- Joins a prosthetic foot's laminated spring to the leg's four-screw receiver.
- Datum: centre of the coupling's dome; x across, y rearward, z up (mm).
- Receiver, up to 46 across, tilting 7° any way: dome radius 25. Pyramid from z 22 to 33, its four flats facing front, rear and sides, undercut 15°, 18 across at z 31.
- Spring behind: flat centred at y 15, z −5, leaning back 8°, from 19 below centre to 16 above, about 42 wide. Below the flat the spring curves forward, 1.5 proud of it at 27.5 below centre.
- M12 bolt from behind, 2 above that centre, reaching 14.5 past the flat, clamp 48 kN. It bends slightly at each step.
- Two 4 mm dowels at x ±10.5, 5 below centre, standing out 4.
- 290 N m at the flat each step, for two million steps.
- Sea water; under 160 g; 2,000 a year.

A mass below 160 g and sea water point to titanium. The same shape in steel would weigh about 250 g. Ti-6Al-4V, with 830 MPa yield, also has the strength for the thread and the pyramid's narrow root.

Dome and pyramid are round about one axis, so they are turned from bar. The flats, body and seat are then milled. A forging would need the same cuts.

Below the dome a block 22 mm wide holds the thread. A flange 38.5 mm wide and 2.5 mm thick spreads the load on the spring, and hollows of 8 mm radius between them save weight. The flange's lower edge is rounded 2 mm so that it doesn't notch the laminate.

The thread starts under a counterbore 13 mm across and 2.5 mm deep. That gives the bolt more free length to bend and leaves 12 mm engaged, one diameter. Fatigue at the pyramid's root is to be tested.

CAD program (build123d, mm):

```python
"""Pyramid adapter."""

from math import cos, radians, sin, sqrt, tan
from build123d import *

DOWEL_HOLE = 4.1
DOWEL_LEAD = 0.4
DOWEL_BLIND = 4.2  # 0.2 deeper than the dowels stand out of the spring
SEAT_Y, SEAT_Z, SEAT_LEAN = 15, 86, 8  # middle of the adapter's seat, z from the top of the foot shell's sole, 91 below the dome's centre; BACK counts from the dome
BUILD_HEIGHT, SHELL_SOLE = 117, 4  # floor to the pyramid's foot, on the shell's sole
DOME_R, RIM_D, RIM_EDGE = 25, 39.6, 0.8
NECK, PYRAMID_H, PYRAMID_D, PYRAMID_CONE, CROWN_R, ROOT_R = 22, 11, 19.5, 7, 2, 2.5
PYRAMID_FLATS, FLAT_ANGLE, FLAT_ROOT_R = 18, 15, 3  # the flats lie square to the receiver's set screws
DOME_Z = BUILD_HEIGHT - SHELL_SOLE - NECK
WAIST_D, WAIST_Z, WAIST_R = 34.5, 10.5, 1.5  # the undercut below the dome's rim
BODY_D, HIP_Z, HIP_R, BODY_END = 50, 1.5, 10, -27
UNDER_RIM = 14.8  # where the milled faces run out under the dome
BLOCK_W, BLOCK_FRONT, BLOCK_LEAN, BROW_R, CHIN_R = 22, -11, 12, 7.5, 4
SCOOP_R, SCOOP_TURN = 8, 0.5  # the hollow on each side of the block
FLANGE_W, FLANGE_T, FLANGE_R, FLANGE_LOW = 38.5, 2.5, 7, -21.5
FOOT_R = 2  # keeps the flange's lower edge from notching the laminate
BOLT_D = 12
BOLT_UP = 2
BOLT_HOLE = 13
TAP_DRILL = 10.2
TAP_DEPTH = 19.5
DRILL_DEPTH = 22.2
THREAD_START = 2.5  # a counterbore lengthens the free bolt, which bends as the spring behind shears, and leaves one diameter engaged
SEAT_DOWEL_X, SEAT_DOWEL_OFF = 10.5, 7  # the dowels stand so far to each side of the bolt and so far below it; PLATE_DOWELS is not used here


def way(degrees):
    """A direction in the side view, rising from +y."""
    return Vector(cos(radians(degrees)), sin(radians(degrees)))


def across(y, z, degrees):
    """A plane across the foot through (y, z), whose own y rises by this angle."""
    return Plane((0, y, z), x_dir=(1, 0, 0), z_dir=(0, -sin(radians(degrees)), cos(radians(degrees))))


def side(plane, along, above=0):
    """A point given on such a plane, as it lies in the side view."""
    point = plane.from_local_coords((0, along, above))
    return Vector(point.Y, point.Z)


def round_corners(sketch, corners):
    for corner, radius in corners:
        fillet(sketch.vertices().sort_by_distance(corner)[0], radius)


SEAT = across(SEAT_Y, SEAT_Z, 90 - SEAT_LEAN)
BACK = across(*tuple(side(SEAT, 0) - Vector(0, DOME_Z))[:2], 90 - SEAT_LEAN)  # the adapter's own back face
FLIP = Rot(180, 0, 0)
BOLT = (0, BOLT_UP)
SEAT_DOWELS, PLATE_DOWELS = ([(x, BOLT_UP + off) for x in (-SEAT_DOWEL_X, SEAT_DOWEL_X)] for off in (-SEAT_DOWEL_OFF, SEAT_DOWEL_OFF))


def dowel_hole():
    """A blind hole with its lead-in, sunk into the XY plane."""
    with BuildPart() as hole:
        Cylinder(DOWEL_HOLE / 2, DOWEL_BLIND, align=(Align.CENTER, Align.CENTER, Align.MAX))
        Cone(DOWEL_HOLE / 2, DOWEL_HOLE / 2 + DOWEL_LEAD, DOWEL_LEAD, align=(Align.CENTER, Align.CENTER, Align.MAX))
    return hole.part


def turned_section():
    """Half section of the adapter as the lathe leaves it."""
    top = NECK + PYRAMID_H
    crown = (PYRAMID_D / 2 + CROWN_R * tan(radians(PYRAMID_CONE)), top)
    root = (crown[0] - PYRAMID_H * tan(radians(PYRAMID_CONE)), NECK)
    ledge = (sqrt(DOME_R**2 - NECK**2), NECK)
    rim = (RIM_D / 2, sqrt(DOME_R**2 - (RIM_D / 2) ** 2))
    waist, hip = (WAIST_D / 2, WAIST_Z), (BODY_D / 2, HIP_Z)
    with BuildSketch() as section:
        with BuildLine():
            Polyline(hip, (BODY_D / 2, BODY_END), (0, BODY_END), (0, top), crown, root, ledge)
            RadiusArc(ledge, rim, DOME_R)
            Line(rim, waist)
            RadiusArc(waist, hip, HIP_R)
        make_face()
        round_corners(section, [(crown, CROWN_R), (root, ROOT_R), (rim, RIM_EDGE), (waist, WAIST_R)])
    return section.sketch


def flat_cut():
    """Section of the cut that makes one undercut flat of the pyramid."""
    high = (PYRAMID_FLATS / 2 + 2 * CROWN_R * tan(radians(FLAT_ANGLE)), NECK + PYRAMID_H + CROWN_R)
    low = (high[0] - (high[1] - NECK) * tan(radians(FLAT_ANGLE)), NECK)
    with BuildSketch() as cut:
        Polygon(low, (RIM_D / 2, NECK), (RIM_D / 2, high[1]), high, align=None)
        round_corners(cut, [(low, FLAT_ROOT_R)])
    return cut.sketch


def side_view():
    """What the adapter's front, foot and back leave of the turned blank."""
    brow = Vector(BLOCK_FRONT - UNDER_RIM * tan(radians(BLOCK_LEAN)), UNDER_RIM)
    foot, nape = side(BACK, FLANGE_LOW), side(BACK, BODY_D)
    down, seat = way(BLOCK_LEAN - 90), way(90 - SEAT_LEAN)
    chin = brow + down * ((foot - brow).dot(seat) / down.dot(seat))
    with BuildSketch() as view:
        Polygon(brow, chin, foot, nape, (-BODY_D, nape.Y), (-BODY_D, UNDER_RIM), align=None)
        round_corners(view, [(brow, BROW_R), (chin, CHIN_R), (foot, FOOT_R)])
    return view.sketch


def scoop_path():
    """Centre line of the hollow between the block's side and the flange: up the flange, then forward under the rim."""
    start, z = side(BACK, 0, FLANGE_T + SCOOP_R), UNDER_RIM - SCOOP_R
    corner = Vector(BLOCK_W / 2 + SCOOP_R, start.X + (z - start.Y) * tan(radians(SEAT_LEAN)), z)
    with BuildLine() as path:
        FilletPolyline(corner - BACK.y_dir * BODY_D, corner, corner - Vector(0, BODY_D, 0), radius=SCOOP_TURN)
    return path.wire()


def scoop():
    path = scoop_path()
    with BuildPart() as room:
        with BuildSketch(Plane(path @ 0, x_dir=(1, 0, 0), z_dir=BACK.y_dir)):
            with BuildLine():
                Polyline((0, SCOOP_R), (SCOOP_R, SCOOP_R), (SCOOP_R, 0), (-SCOOP_R, 0))
                RadiusArc((-SCOOP_R, 0), (0, SCOOP_R), SCOOP_R)
            make_face()
        sweep(path=path)
        extrude(Face(Wire([*path.edges(), Edge.make_line(path @ 1, path @ 0)])), amount=SCOOP_R, both=True)
    return room.part


section, flat, view, hollow, socket = turned_section(), flat_cut(), side_view(), scoop(), dowel_hole()
with BuildPart() as adapter:
    revolve(Plane.XZ * section, axis=Axis.Z)
    for turn in range(0, 360, 90):
        extrude(Plane.XZ.rotated((0, 0, turn)) * flat, amount=RIM_D / 2, both=True, mode=Mode.SUBTRACT)
    add([hollow, hollow.mirror(Plane.YZ)], mode=Mode.SUBTRACT)
    extrude(Plane.YZ * view, amount=BODY_D, both=True, mode=Mode.INTERSECT)
    with BuildSketch(BACK):
        Rectangle(2 * BODY_D, 2 * BODY_D)
        with Locations((0, FLANGE_LOW)):
            RectangleRounded(FLANGE_W, 2 * BODY_D, FLANGE_R, align=(Align.CENTER, Align.MIN), mode=Mode.SUBTRACT)
    extrude(amount=FLANGE_T + SCOOP_R, mode=Mode.SUBTRACT)
    with Locations(BACK), Locations(BOLT):
        Cylinder(BOLT_HOLE / 2, THREAD_START, align=(Align.CENTER, Align.CENTER, Align.MIN), mode=Mode.SUBTRACT)
        Cylinder(BOLT_D / 2, TAP_DEPTH, align=(Align.CENTER, Align.CENTER, Align.MIN), mode=Mode.SUBTRACT)
        Cylinder(TAP_DRILL / 2, DRILL_DEPTH, align=(Align.CENTER, Align.CENTER, Align.MIN), mode=Mode.SUBTRACT)
    with Locations(BACK), Locations(SEAT_DOWELS), Locations(FLIP):
        add(socket, mode=Mode.SUBTRACT)

result = adapter.part
```
